Design the outer end of a prosthetic middle finger, from its middle joint to the tip; 300 a year.

Datum is the joint's axis, X toward the tip, Z to the back of the finger. The tip ends at X = 49.
- A metal plate, 3 mm thick, carries the part. It has a 4.3 mm radius round the joint, rises on the back to about Z = 4.7 between X = 0 and 3.3, reaches down to about Z = -4.2 as far as X = 8 and to Z = -3 at X = 9.5, and ends in a tail at X = 15 between Z = -0.5 and 3.
- A 3 mm pin crosses the plate at (6.8, -1.6).
- The next link ends in a round head about the joint, 4.2 mm in radius and 9.2 mm wide. Its neck, whose palm face runs 2 mm from the joint's axis, comes close on the palm side when the finger curls to about 122° from straight.
- Two cheeks, 10.3 mm apart, pass beside the pin.
- A rubber pad with a flat back 18 mm long ends at (49, -2.2), its face tilted 12° down toward the tip.

Worst load: 50 N across the finger at X = 40.

The plate takes the joint's forces, so the shell needs shape more than strength. Printed PA12, painted, gives the free form, the narrow pocket and the undercuts without a mould.

The body is solid. Just past the plate's tail, 50 N on 25 mm bends a section about 10 mm square by roughly 10 MPa, well within nylon's strength.

The rear end is hollowed to 4.45 mm radius and follows the round head with a 0.25 mm seam. It is cut back on the palm side, so the neck has room in a fist. The root is 9.4 to 9.8 mm wide between the cheeks, and the tip grows to 12 mm. The middle is raised about 2 mm, which gives a slight fixed bend.

The plate's pocket is 3.24 mm wide, for bonding. The cross pin also runs through the shell in a 3.2 mm hole, so shell and plate stay together if the bond fails. A flat, tilted 12°, seats the pad.

CAD program (build123d, mm):

```python
"""Middle fingertip."""

import cmath
import math
from bisect import bisect
from itertools import accumulate
from build123d import *

CUT = Mode.SUBTRACT
FINGERS = {
    "index": ((82.5, -26.3, 3.7), -3.5, 0, 1.5, 45.5),
    "middle": ((84, -8.8, 4.6), -0.5, 0, 1.5, 49),
    "ring": ((84, 8.8, 4.6), 2.5, 0, -1.5, 45.5),
    "little": ((82.5, 26, 3.6), 5.5, 1.5, -4, 35),
}
LUG_ARM = 7
LUG_ANGLE = 13
PIVOT_PIN = 3
FORK_W = 9.2
FORK_R = 4.2
FORK_EDGE = 1.9
FORK_SEAM = 0.25
LUG_T = 3
LUG_END = 3.3
PAD_TILT, PAD_DROP = 12, 2.2  # the fingertip pad's seat


def polar(radius, degrees):
    return cmath.rect(radius, math.radians(degrees))


def xz(point):
    return point.real, point.imag


CHEEK_PIN = polar(LUG_ARM, -LUG_ANGLE)


def section(x, y0, y1, z0, z1, above, below, mid, ripple=0, lean=0, spans=10, lift=None):
    """A rounded outline across X; ripple, lean and lift would reshape it, and are unused here."""
    centre, half, edges = (y0 + y1) / 2, (y1 - y0) / 2, []
    for high, power, wave, count in ((z1 - mid, above, ripple, spans), (z0 - mid, below, 0, min(spans, 14))):
        fine = []
        for k in range(401):
            turn = k * math.pi / 400
            y = centre + half * math.copysign(abs(math.cos(turn)) ** (2 / power), math.cos(turn))
            rise = math.sin(turn) ** (2 / power) if 0 < k < 400 else 0
            fine.append(Vector(x, y, mid + lean * (y - centre) + high * rise - wave * rise**4 * (math.cos(y * math.tau / 17) + y / 50)))
        run = [0, *accumulate((b - a).length for a, b in zip(fine, fine[1:]))]
        spots = [(bisect(run, s := run[-1] * k / count) - 1, s) for k in range(1, count)]
        points = [fine[0], *(fine[i] + (fine[i + 1] - fine[i]) * ((s - run[i]) / (run[i + 1] - run[i])) for i, s in spots), fine[-1]]
        if lift and high > 0:
            points = [point + Vector(0, 0, lift(*point)) for point in points]
        ways = [Vector(0, 0, math.copysign(run[-1] / count, way * high)) for way in (1, -1)]
        edges.append(Edge.make_spline(points, ways, parameters=list(range(count + 1)), scale=False))
    return Wire(edges)


def blend(rows, steps, count):
    """Rows at even steps, on curves that pass through the given ones without overshoot."""
    rates = [[(v - u) / h for u, v in zip(a, b)] for a, b, h in zip(rows, rows[1:], steps)]
    slopes = [rates[0], *([2 * p * q / (p + q) if p * q > 0 else 0 for p, q in zip(a, b)] for a, b in zip(rates, rates[1:])), rates[-1]]
    out = []
    for i in range(count):
        s, k = i * sum(steps) / (count - 1), 0
        while k < len(steps) - 1 and s > steps[k]:
            s, k = s - steps[k], k + 1
        t, h = s / steps[k], steps[k]
        out.append([(1 + 2 * t) * (1 - t) ** 2 * a + t * (1 - t) ** 2 * h * p + t * t * (3 - 2 * t) * b + t * t * (t - 1) * h * q for a, b, p, q in zip(rows[k], rows[k + 1], slopes[k], slopes[k + 1])])
    return out


def laid(rows, wall=0.0, end=None, count=16):
    """The sections of a skin, or of the room a wall inside it. end: (depth, "dome" or "flat") closes the front."""
    rows = [(*r, *(2, 2, (r[3] + r[4]) / 2, 0, 0)[len(r) - 5 :]) for r in rows]
    if wall:
        near = [(rows[max(k - 1, 0)], rows[min(k + 1, len(rows) - 1)]) for k in range(len(rows))]
        rows = [(r[0], *(r[i] + wall * math.hypot(1, (b[i] - a[i]) / (b[0] - a[0])) * (1 if i % 2 else -1) for i in range(1, 5)), *r[5:]) for r, (a, b) in zip(rows, near)]
        rows[0], rows[-1] = (rows[0][0] - 0.5, *rows[0][1:]), (rows[-1][0] + (-wall if end else 0.5), *rows[-1][1:])
    if end:
        x, y0, y1, z0, z1, above, below, mid, *top = rows.pop()
        depth, y = end[0] - wall, (y0 + y1) / 2
        for f in (1, 0.99, 0.97, 0.93, 0.87, 0.8, 0.7, 0.6, 0.5, 0.4, 0.3, 0.2, 0.12):
            shrink, edge = (f, 0) if end[1] == "dome" else (1, depth * (1 - f))
            across = (y + (y0 - y) * shrink + edge, y + (y1 - y) * shrink - edge, mid + (z0 - mid) * shrink + edge, mid + (z1 - mid) * shrink - edge)
            rows.append((x - depth * (1 - math.sqrt(1 - f * f)), *across, above, below, mid, *top))
    steps = [math.hypot(b[0] - a[0], max(abs(v - u) for u, v in zip(a[1:5], b[1:5]))) for a, b in zip(rows, rows[1:])]
    return blend(rows, steps, count)


def skin(rows, wall=0.0, end=None, count=16, spans=10, lift=None):
    return Solid.make_loft([section(*row, spans, lift) for row in laid(rows, wall, end, count)])


def rod(at, along, d, length, mode=Mode.ADD):
    add(Solid.make_cylinder(d / 2, length, Plane(at, z_dir=along)), mode=mode)


def block(xs, ys, zs, mode=Mode.ADD):
    """A box between limits; a single number for ys is a width about Y = 0."""
    ys = ys if isinstance(ys, tuple) else (-ys / 2, ys / 2)
    add(Solid.make_box(xs[1] - xs[0], ys[1] - ys[0], zs[1] - zs[0], Plane((xs[0], ys[0], zs[0]))), mode=mode)


def cross_hole(at, d):
    rod((at[0], -12, at[1]), (0, 1, 0), d, 24, CUT)


def pad_seat(length):
    return Pos(length, 0, -PAD_DROP) * Rot(0, PAD_TILT, 0)


length = FINGERS["middle"][-1]

rows = [(0, 4.7, -4.5, 4.3, 4.2, 4.6), (9, 4.9, -4.8, 5.8, 3.4, 3.8), (0.5 * length, 5.3, -2.6, 7.4, 3, 3.5), (length - 10, 5.9, -3.6, 5.8, 3, 3.5), (length, 6, -4.4, 4.6, 3, 3.5)]
with BuildPart(Plane.XZ) as cup:  # follows the fork's round head
    Cylinder(FORK_R + FORK_SEAM, FORK_W + 0.8)
    fillet(cup.edges().filter_by(GeomType.CIRCLE), FORK_EDGE + FORK_SEAM)
with BuildPart() as tip:
    add(skin([(x, -half, half, *rest) for x, half, *rest in rows], end=(5.5, "dome"), count=24))
    add(cup.part, mode=CUT)
    with BuildSketch(Plane.XZ):  # room for the fork's neck in a fist
        Polygon((-1, -6), (6.5, -6), (2.8, 0), (1.6, 0), (1.6, 6), (-1, 6), align=None)
    extrude(amount=7, both=True, mode=CUT)
    with BuildSketch(Plane.XZ):  # pocket for the lug
        Polygon((0, 7), (LUG_END + 0.2, 7), (LUG_END + 0.2, 3.2), (15.4, 3.2), (15.4, -1.2), (9.7, -1.2), (9.7, -6), (0, -6), align=None)
    extrude(amount=LUG_T / 2 + 0.12, both=True, mode=CUT)
    cross_hole(xz(CHEEK_PIN), PIVOT_PIN + 0.2)
    with Locations(pad_seat(length)):
        block((-18.2, 3), 16, (-8, 0), CUT)

result = tip.part
```
